We need the insulator that holds four socket contacts in an M12 female cable head, 200,000 a year. Distances run from the locked plug's rim, positive into the plug.

- **Plug:** cup 8.2 mm bore, over 8 deep; 1 mm pins on a 5 mm circle, 45 degrees from the key. Keyway 1.55 wide, 1.1 deep in an 8 mm nose.
- **O-ring:** 7.5 x 1.5, squeezed to 1.2 behind the rim.
- **Nut:** fitted from behind; bore 11, flange bore 9.75. The flange pushes forward at -2.4 with 160 N.
- **Contacts:** from behind. Channel 2.2 wide, from 1.25 inside to 0.65 outside the pin's axis, stopping at +2.5. Leaves reach +6.75. Sealing land 2.53 wide, from -9.4. Solder lugs stand free behind -9.9.
- **Soft moulding:** grips behind -4.4, bringing twist and 50 N sideways at -17.9.

250 V between contacts; coolant, -25 to +80 °C.

Stiffness at 80 °C, insulation and this volume point to injection moulded, flame-retardant PA6-GF30.

The nose is 9 mm long from the collar and enters the cup by 7.8 mm. Half a degree of draft takes it from 8.07 to 7.94 mm. A 7.6 mm seat holds the ring against a collar of 10.8 mm, which passes the nut's bore and takes the flange on its back.

The chambers narrow to 2.3 x 1.9 mm at a step that stops each channel. Near the rear they are slightly tighter than the contact's land, so it seals. The mouths are 1.15 mm with 1.9 mm countersinks to guide the pins.

A cross groove in the face and a 1 mm high cross at the back lengthen the surface paths between contacts. The neck has a groove 3 mm wide with four pockets, so the soft moulding can neither pull off nor turn. Two side slides form the collar, the ring's seat and the neck's groove.

The model, in build123d:

```python
"""Contact carrier. z points into the plug; the locked plug's rim is at z = 17.9."""

from math import cos, radians, sin, tan
from build123d import *

NOSE_D, NOSE_CHAMFER = 8, 0.25
NOSE_L = 9  # 7.8 of it enters the plug's cup, and stays off its floor
PIN_CIRCLE = 5
KEY_ANGLE, KEY_W, KEY_DEPTH = 45, 1.55, 1.1  # the keyway at its root; it widens toward the face
KEY_END = 0.9  # the keyway ends above the collar, within the O-ring's seat
CONTACT_ANGLES = [KEY_ANGLE + 45 - 90 * i for i in range(4)]  # contacts 1 to 4, clockwise
CARRIER_Z = 8  # rear face
NECK_D, NECK_L = 9.5, 7.5
RIB_W, GROOVE_W, GROOVE_D, GROOVE_R = 1.2, 3, 8.5, 0.25  # anchor for the soft moulding
SPOKE_W = 3.8  # the groove's floor is a cross, which keys the soft moulding against turning
COLLAR_D, COLLAR_T = 10.8, 1.2
RING_SEAT_D, RING_SEAT_W = 7.6, 1.6  # the groove that keeps the O-ring
WALL_T, BARRIER_L, BARRIER_H = 0.8, 7.6, 1  # the chambers' walls rise from the rear face, for 4 of creepage
CHAMBER_W = 2.3  # at the leaves' root
MOUTH_D, MOUTH_L, LEAD_IN_D = 1.15, 0.9, 1.9
CROSS_L, CROSS_W = 5, 0.6
CROSS_DEPTH, DRAFT = 0.8, 0.5
SLOPE = tan(radians(DRAFT))
COLLAR_Z = CARRIER_Z + NECK_L
SEAL_Z = COLLAR_Z + COLLAR_T
FACE_Z = SEAL_Z + NOSE_L
CHANNEL_Z = 5.6
CHANNEL_L = 6.8
BACK_X, RIM_X = -1.25, 0.65  # the channel's back and the rims of its walls
LEAF_Z = CHANNEL_Z + CHANNEL_L
UP = (Align.CENTER, Align.CENTER, Align.MIN)


def polar(r, angle, z=0):
    return Vector(r * cos(radians(angle)), r * sin(radians(angle)), z)


MOUTHS = [polar(PIN_CIRCLE / 2, angle, FACE_Z) for angle in CONTACT_ANGLES]
SOCKETS = [Rot(Z=angle) * Pos(PIN_CIRCLE / 2, 0, CARRIER_Z + LEAF_Z) * Rot(Y=DRAFT) * Pos(Z=-LEAF_Z)
           for angle in CONTACT_ANGLES]  # each contact lies on its chamber's inner wall


def cross(length, width):
    """Two bars that part the four contacts."""
    with BuildSketch() as bars:
        for turn in (0, 90):
            Rectangle(length, width, rotation=KEY_ANGLE + turn)
    return bars.sketch


def carrier_body():
    """The carrier without its contact chambers."""
    with BuildPart() as body:
        with BuildSketch(Plane.XY.offset(SEAL_Z + KEY_END)):
            Circle(NOSE_D / 2 + NOSE_L / 2 * SLOPE)
            with Locations(polar(NOSE_D / 2 + KEY_DEPTH, KEY_ANGLE)):
                SlotOverall(4 * KEY_DEPTH, KEY_W, rotation=KEY_ANGLE, mode=Mode.SUBTRACT)
        extrude(amount=NOSE_L - KEY_END, taper=DRAFT)
        chamfer(body.faces().sort_by(Axis.Z)[-1].edges().sort_by(SortBy.LENGTH)[-1], NOSE_CHAMFER)
        with Locations((0, 0, SEAL_Z)):
            Cylinder(NOSE_D / 2, KEY_END, align=UP)
        with BuildSketch(Plane.XY.offset(SEAL_Z)):  # O-ring groove
            Circle(NOSE_D)
            Circle(RING_SEAT_D / 2, mode=Mode.SUBTRACT)
        extrude(amount=RING_SEAT_W, mode=Mode.SUBTRACT)
        with Locations((0, 0, COLLAR_Z)):
            Cylinder(COLLAR_D / 2, COLLAR_T, align=UP)
        fillet(body.edges().filter_by_position(Axis.Z, SEAL_Z - GROOVE_R, SEAL_Z + GROOVE_R).sort_by(SortBy.RADIUS)[0], GROOVE_R)
        with Locations((0, 0, CARRIER_Z)):
            Cylinder(NECK_D / 2, NECK_L, align=UP)
        with BuildSketch(Plane.XY.offset(CARRIER_Z + RIB_W)):
            Circle(NECK_D)
            Circle(GROOVE_D / 2, mode=Mode.SUBTRACT)
        extrude(amount=GROOVE_W, mode=Mode.SUBTRACT)
        fillet(body.edges(Select.LAST).filter_by(GeomType.CIRCLE).group_by(SortBy.RADIUS)[0], GROOVE_R)
        with BuildSketch(Plane.XY.offset(CARRIER_Z + RIB_W)):  # key pockets between the contacts
            with GridLocations(NECK_D + SPOKE_W, NECK_D + SPOKE_W, 2, 2):
                RectangleRounded(NECK_D, NECK_D, 2 * GROOVE_R)
        extrude(amount=GROOVE_W, mode=Mode.SUBTRACT)
        extrude(Plane.XY.offset(CARRIER_Z) * cross(BARRIER_L, WALL_T), -BARRIER_H)  # creepage barrier
        extrude(Plane.XY.offset(FACE_Z) * cross(CROSS_L, CROSS_W), -CROSS_DEPTH, taper=2 * DRAFT, mode=Mode.SUBTRACT)  # creepage grooves
    return body.part


def chambers(depth):
    """The contacts' seats, to a depth under the carrier's rear face."""
    with BuildPart() as seats:
        with BuildSketch(Plane.XY.offset(CARRIER_Z - BARRIER_H)):
            with PolarLocations((PIN_CIRCLE + BACK_X + RIM_X) / 2, len(SOCKETS)):
                Rectangle(RIM_X - BACK_X, CHAMBER_W)
            add(cross(BARRIER_L, WALL_T), mode=Mode.SUBTRACT)
            offset(amount=(BARRIER_H + LEAF_Z) * SLOPE, kind=Kind.INTERSECTION)
        extrude(amount=BARRIER_H + depth, taper=DRAFT)
    return seats.part


with BuildPart() as carrier:
    add(carrier_body())
    add(chambers(LEAF_Z), mode=Mode.SUBTRACT)
    with BuildSketch(Plane.XY.offset(CARRIER_Z + LEAF_Z)):  # room for the leaves; the step behind it stops the channel
        with PolarLocations(PIN_CIRCLE / 2, len(SOCKETS)):
            Rectangle(2 * RIM_X, CHAMBER_W)
    extrude(amount=FACE_Z - MOUTH_L - CARRIER_Z - LEAF_Z, taper=DRAFT, mode=Mode.SUBTRACT)
    with Locations(*MOUTHS):
        CounterSinkHole(MOUTH_D / 2, LEAD_IN_D / 2, 2 * MOUTH_L, 90)

result = carrier.part
```
